- Keeps a track's drive wheel and its outer bearing apart on their common axle, and turns with them.
- Datum: the drive wheel's middle plane, along the axle.
- Axle: 25 mm across.
- Drive wheel: its hub face is at 20 mm. It is aluminium 6061-T6; its 25 mm bore has a 0.5 mm chamfer and a keyway, 8 mm wide and reaching 15.8 mm from the axis, that is open at this face.
- Bearing: the inner ring's face is at 44 mm; the ring is 25 mm inside and 33.6 mm outside, and its bore's edges are rounded by about 1 mm.
- Bearing housing: a fixed lip with a 33 mm bore surrounds the sleeve from 40 to 43 mm. Mud should find it hard to pass there.
- Load: the stack on the axle is clamped with up to 20 kN.
- Wet and muddy; 200 a year.

The clamp load passes straight through this piece, so it needs square ends and enough area, and little else. I turn it from free-cutting steel bar and zinc-plate it; nothing is welded to it.

The length is the gap itself, 24 mm. The bore is 25.1 mm, which slides over the axle without rocking.

The outside is the real choice. At 32 mm it bears on the bearing's inner ring only, and runs 0.5 mm inside the housing's lip. That narrow gap holds back mud ahead of the bearing's own seal, with no rubbing part.

Edges are broken by only 0.3 mm, to keep the end faces wide. They measure about 255 mm², but not all of that touches: the drive wheel's keyway and chamfer leave about 221 mm², and the bearing's rounded edge about 200 mm². So 20 kN presses on the wheel with 90 MPa and on the bearing with about 100 MPa. The wheel's aluminium is the softest of the three and yields only at about 275 MPa.

The part in build123d (millimetres):

```python
"""Drum sleeve. Its end at the drive wheel lies on z = 0, which is 20 mm out from the wheel's middle plane."""

from build123d import *

GUIDE_W = 40
FRAME_V, FRAME_T = 40, 4  # two plates inside each track
FRAME_OUT = FRAME_V + FRAME_T
SHAFT_D = 25
COLLAR_D = 32


def contour(start, steps, edge=0.5, inside=False):
    """(r, z) along a turned surface from z = start through steps (diameter, end, and a chamfer if it has its own), its outside corners chamfered."""
    way = -1 if inside else 1
    sizes = [None, *(d for d, *_ in steps), None]
    points = []
    for before, (d, end, *own), after in zip(sizes, steps, sizes[2:]):
        size = own[0] if own else edge
        for z, ahead, beside in ((start, 1, before), (end, -1, after)):
            if beside is not None and way * (d - beside) < 3 * size:
                points.append((d / 2, z))
            else:
                points += [(d / 2 - way * size, z), (d / 2, z + ahead * size)][::ahead]
        start = end
    return points


def turned(outside, bore=()):
    """Half the section of a turned piece about z, from its outer and inner contours."""
    bore = bore or [(0, outside[0][1]), (0, outside[-1][1])]
    with BuildSketch(Plane.XZ) as half:
        Polygon(*outside, *bore[::-1], align=None)
    return half.sketch


def sleeve_contours(d, bore, length):
    return contour(0, [(d, length)], 0.3), contour(0, [(bore, length)], 0.3, inside=True)


DRUM_SLEEVE = sleeve_contours(COLLAR_D, SHAFT_D + 0.1, FRAME_OUT - GUIDE_W / 2)
contours = DRUM_SLEEVE

with BuildPart() as part:
    revolve(turned(*contours), Axis.Z)

result = part.part
```
